Users of a laboratory lift wind it by finger and thumb. The torque is up to 250 N mm, and we allow 20 N at the fingers. This note covers the wheel they turn.

It sits on a 7.96 mm steel shaft. Take the outer end of a spring washer as zero: the washer is 12 mm across and presses on the wheel with 51 N. The shaft stands out 13.6 mm from there. It has a flat 3.5 mm from its axis, 5 mm long and centred at 3 mm, for an M4 × 8 set screw.

A moving arm passes 2.4 mm behind the zero plane, and another part comes within 35 mm of the shaft's axis. Gloves, ethanol wipes and fume hood air are normal. We need 1,000 a year.

The rim is 38 mm across, so 250 N mm needs 250 / 19 = 13 N at the fingers, and it stays well inside the 35 mm radius. It is 6 mm thick, with 1.5 mm rounds for the hand.

The rim sits at the outer end of a hub 8 mm long. That leaves room for fingertips behind it and for a key to reach the set screw. The hub is 24 mm across, which gives the M4 screw 7.5 mm of thread over the shaft's flat and a full face for the spring. A 3 mm cove joins hub and rim.

The M4 × 8 screw sets the hub's size. From the flat it reaches 3.5 + 8 = 11.5 mm from the axis, so it ends 0.5 mm below the hub's surface. A 19 mm hub would be wide enough for the spring, but the screw would stand 2 mm out of it, where it can catch a gloved fingertip. The rim still reaches (38 - 24) / 2 = 7 mm beyond the hub, for the fingertips behind it.

The wheel is turned from aluminium bar, with hub, rim and bore in one chucking so that it runs true. It is 14 mm long in all, so the shaft's end lies 0.4 mm below the face.

The model, in OpenSCAD:

```openscad
// Handwheel.

$fn = 96;

SHAFT_D = 8;
WHEEL_D = 38;
WHEEL_T = 6;
HUB_D = 24;  // the M4 x 8 set screw ends below its surface
HUB_L = 8;
WHEEL_SCREW = 3;
WHEEL_COVE = 3;
WHEEL_ROUND = 1.5;
eps = 0.01;

module hub_profile() {
    square([HUB_D / 2, HUB_L + eps]);
}

module wheel_profile() {
    hull() {
        translate([0, HUB_L])
            square([WHEEL_D / 2 - WHEEL_ROUND, WHEEL_T]);
        for (z = [HUB_L + WHEEL_ROUND, HUB_L + WHEEL_T - WHEEL_ROUND])
            translate([WHEEL_D / 2 - WHEEL_ROUND, z])
                circle(WHEEL_ROUND);
    }
}

module cove_profile() {
    difference() {
        translate([HUB_D / 2 - eps, HUB_L - WHEEL_COVE])
            square(WHEEL_COVE + eps);
        translate([HUB_D / 2 + WHEEL_COVE, HUB_L - WHEEL_COVE])
            circle(WHEEL_COVE);
    }
}

difference() {
    rotate_extrude() {
        hub_profile();
        wheel_profile();
        cove_profile();
    }
    translate([0, 0, -eps])
        cylinder(d = SHAFT_D, h = HUB_L + WHEEL_T + 2 * eps);
    translate([0, 0, WHEEL_SCREW])
        rotate([0, 90, 0])
            cylinder(r = 2, h = HUB_D);
}
```
